- First gear of a toy's drive, on the motor's plain round shaft.
- Datum: the motor's front face, along its shaft.
- Shaft: 2 mm across, ends at 9 mm. A boss of 6.1 mm across covers the first 1.6 mm.
- Mating gear: nylon crown wheel with 30 face teeth, module 0.5, pressure angle 20 degrees. Its teeth lie 5.9 to 7.0 mm from the datum, its pitch plane 2.6 mm from the shaft's axis. The ratio is 3:1.
- Another gear turns beyond 10.4 mm.
- Runs at up to 9,400 rpm, reverses several times a second while the toy plays, and carries 2.7 mN m at stall.
- Greased, indoors. It must stay on without glue.
- Needed: 60,000 a year.

A ratio of 3:1 against 30 teeth makes this a gear of 10 teeth. So few are undercut; I lessen that by shifting the profile outward by 0.2 of the module, which also puts the pitch plane at 0.5 x 5.2 = 2.6 mm. Acetal runs well against nylon, and the load is small: 2.7/2.5 = 1.1 N at the teeth.

The fit on the shaft is the harder question, since every reversal tries to turn it. A round bore tight enough to grip could split the thin ring under the teeth, which is 1 mm thick. Instead the bore is 1.96 mm with three flats, 0.88 mm from the axis. The shaft crushes those by 0.12 mm each, so the grip depends less on exact sizes. A chamfer at one end starts the shaft.

The gear is 5.5 mm long, for grip rather than for the teeth, which need about 1 mm. Pressed on from 3 to 8.5 mm it clears the boss and the next gear.

The model, in CadQuery:

```python
"""Pinion. z = 0 is its chamfered end, which faces the motor, 3 mm from the motor's front face."""

import math
import cadquery as cq


def tan(degrees):
    return math.tan(math.radians(degrees))


def polar(radius, degrees):
    return radius * math.cos(math.radians(degrees)), radius * math.sin(math.radians(degrees))


GAP = 0.2  # the lead-in runs this much deeper, to cut the flats too
LEAD = 0.3  # lead-in chamfers
MODULE, PRESSURE, SHIFT, BACKLASH = 0.5, 20, 0.2, 0.08
PINION_TEETH = 10
PINION_L = 5.5
PINION_BORE, PINION_FLAT = 1.96, 0.88  # the shaft crushes three flats in the bore, this far from the axis


def gear(teeth, tooth_at, shift=0):
    """An involute outline with one tooth at the angle tooth_at."""
    pitch = MODULE * teeth / 2
    base = pitch * math.cos(math.radians(PRESSURE))
    root, tip = pitch + (shift - 1.25) * MODULE, pitch + (shift + 1) * MODULE
    thick = MODULE * (math.pi / 2 + 2 * shift * tan(PRESSURE)) - BACKLASH / 2

    def involute(r):
        angle = math.acos(min(base / r, 1))
        return math.tan(angle) - angle

    def flank(r, at, side):
        return polar(r, at + side * math.degrees(thick / 2 / pitch + involute(pitch) - involute(r)))

    low, step = max(base, root), 360 / teeth
    middle = (low + tip) / 2
    outline = cq.Workplane("XY").moveTo(*flank(root, tooth_at, -1))
    for at in (tooth_at + k * step for k in range(teeth)):
        if low > root:
            outline = outline.lineTo(*flank(low, at, -1))
        outline = (
            outline.threePointArc(flank(middle, at, -1), flank(tip, at, -1))
            .lineTo(*flank(tip, at, 1))
            .threePointArc(flank(middle, at, 1), flank(low, at, 1))
        )
        if low > root:
            outline = outline.lineTo(*flank(root, at, 1))
        outline = outline.lineTo(*flank(root, at + step, -1))
    return outline.close()


bore = (
    cq.Workplane("XY")
    .circle(PINION_BORE / 2)
    .extrude(PINION_L)
    .intersect(cq.Workplane("XY").polygon(3, 4 * PINION_FLAT).extrude(PINION_L))
)

lead_r, lead_h = PINION_BORE / 2 + LEAD, LEAD + GAP
lead_in = (
    cq.Workplane("XZ")
    .polyline([(0, 0), (lead_r, 0), (lead_r - lead_h, lead_h), (0, lead_h)])
    .close()
    .revolve(360, (0, 0), (0, 1))
)

result = gear(PINION_TEETH, 270, SHIFT).extrude(PINION_L).cut(bore).cut(lead_in)
```
